Please design the housing that holds one end of a pallet shuttle's driven axle. Distances run outward from the side plate's outer face.

The plate is 10 thick, with a 74 H7 bore and four M8 threads on a 90 circle. The bearing is a sealed, self-aligning roller bearing, 30 x 62 x 25, centred 35.5 out; its outer ring stands still and must be able to slide. The wheel's middle is 59.5 out and carries up to 5.7 kN. The wheel is hollow on its inner side: 89 across, starting 29.5 out, with its web at 50.5. Inside the housing turn the axle, 40 thick, and a spacer of 42.

Dry stores, 600 a year.

To put the bearing close to the wheel, the housing has to reach into the wheel's hollow. I turn it in C45 from hollow bar, as a flanged tube. Its nose is 74 mm across and ends 48 mm out, leaving 7.5 mm all round in the wheel and 2.5 mm to the web.

A 73.95 mm spigot fills the plate's bore and carries the radial load. The flange, 106 x 10 mm, takes four M8 screws in 9 mm holes. The load at the bearing tilts it with 5.7 kN × 35.5 mm = 202 N m, which pulls about 1.1 kN in each lower screw.

At the flange's root the tube is 74 over 56 mm, and bends to only 5 MPa. The bearing seat is 62.02 mm, an easy sliding fit, 25 mm deep against a shoulder. The 56 mm bore behind it clears the spacer by 7 mm all round. Since the bearing aligns itself, one seat is enough.

The model, in FreeCAD:

```python
"""Axle housing. The drive axle runs in one self-aligning bearing at each end, so the two housings need not be in line."""

import FreeCAD as App
import Part
from FreeCAD import Vector
from math import cos, radians, sin

PLATE = 10
CLEAR = {3: 3.4, 4: 4.5, 5: 5.5, 6: 6.6, 8: 9, 10: 11, 12: 13.5}
WHEEL_BEARING = dict(d=30, D=62, B=25)  # BS2-2206-2RS, spherical rollers: it aligns itself
RUN = 0.05
EASE = 0.02
SPIGOT_D, FLANGE_D, HOUSING_CIRCLE = 74, 106, 90  # the plate's bore, and the nose; the flange; the screws' circle
HOUSING_OUT = 48


def polar(circle, start=45):
    """Four points on a bolt circle."""
    return [(circle / 2 * cos(radians(start + 90 * k)), circle / 2 * sin(radians(start + 90 * k))) for k in range(4)]


def profile(*corners):
    """Half section of a turned piece from corners (diameter, z) or (diameter, z, chamfer)."""
    spots, points = [Vector(c[0] / 2, 0, c[1]) for c in corners], []
    for k, corner in enumerate(corners):
        if len(corner) > 2:
            for p in (spots[k - 1], spots[(k + 1) % len(spots)]):
                points.append(spots[k] + (p - spots[k]).normalize() * corner[2])
        else:
            points.append(spots[k])
    return Part.Face(Part.makePolygon(points + [points[0]]))


def bearing_housing(*back):
    """Flange and outer seat, with z = 0 on the side plate; back is the rest of its section."""
    seat, front = WHEEL_BEARING["D"] + EASE, HOUSING_OUT
    section = profile(*back, (SPIGOT_D - RUN, 0), (FLANGE_D, 0, 0.5), (FLANGE_D, PLATE, 1), (SPIGOT_D, PLATE), (SPIGOT_D, front, 1),
                      (seat, front, 0.5), (seat, front - WHEEL_BEARING["B"]), (WHEEL_BEARING["D"] - 6, front - WHEEL_BEARING["B"]))
    housing = section.revolve(Vector(0, 0, 0), Vector(0, 0, 1), 360)
    for x, y in polar(HOUSING_CIRCLE):
        housing = housing.cut(Part.makeCylinder(CLEAR[8] / 2, PLATE, Vector(x, y, 0)))
    return housing


result = bearing_housing((WHEEL_BEARING["D"] - 6, -PLATE), (SPIGOT_D - RUN, -PLATE, 1))
Part.show(result)
```
